Two LED work lamps look out through the front of a robot's sheet steel nose. Something inside the nose has to hold them.

- Datum: the nose's centre plane, at the lamps' mid height.
- Lamp centres are 129 mm to either side. Each lamp weighs 0.3 kg and is 152 mm wide and 32 mm high.
- Each lamp's flat back has two M6 threads, 12 mm deep, 50 mm to either side of its centre. In the middle a round socket, 10 mm across, stands 10 mm out of the back for the lead's plug.
- At the plane of the lamps' backs, the nose's two side walls are 516.3 mm apart. They are 2 mm weldable steel and spread towards the rear.
- Jolts from driving over rubble; spray; painted with the shell.
- 60 a year.

The side walls run past the lamps' backs on both sides, so I span from one to the other with a single strip. It also ties the nose's corners together. It is S235, 30 mm high and 3 mm thick, laser cut flat and welded in at both ends.

The length is 515.7 mm, which leaves 0.3 mm at each end on the lamps' side. Because the walls spread towards the rear, the square ends open into a small groove there, which takes the weld.

Four 6.6 mm holes, at 79 and 179 mm from the middle on each side, pass the lamps' M6 screws with a little play, so the lamps can be centred in their windows. A 13 mm hole behind each lamp lets its socket stand right through the strip. The plug then sits clear behind it, and no lead rubs on a cut edge.

The part in CadQuery (millimetres):

```python
"""Lamp bar. Spans the nose behind the lamps, from corner to corner. Drawn lying flat: y points up in the nose, and the lamps' backs lie on z = 3."""

import cadquery as cq

BROW_Y = -602
BROW_HALF = 286
FACE_Y = -658
FACE_HALF = 221
LAMP_X = 129
LAMP_DEPTH = 36
LAMP_SCREWS = (-50, 50)

half = FACE_HALF + (BROW_HALF - FACE_HALF) * (LAMP_DEPTH - 4) / (BROW_Y - FACE_Y) - 0.3
bar = (
    cq.Workplane("XY")
    .rect(2 * half, 30)
    .extrude(3)
    .pushPoints([(x + dx, 0) for x in (-LAMP_X, LAMP_X) for dx in LAMP_SCREWS])
    .circle(6.6 / 2)
    .cutThruAll()
    .pushPoints([(-LAMP_X, 0), (LAMP_X, 0)])
    .circle(13 / 2)  # each lamp's socket stands through the bar, so that no lead touches it
    .cutThruAll()
)

result = bar
```
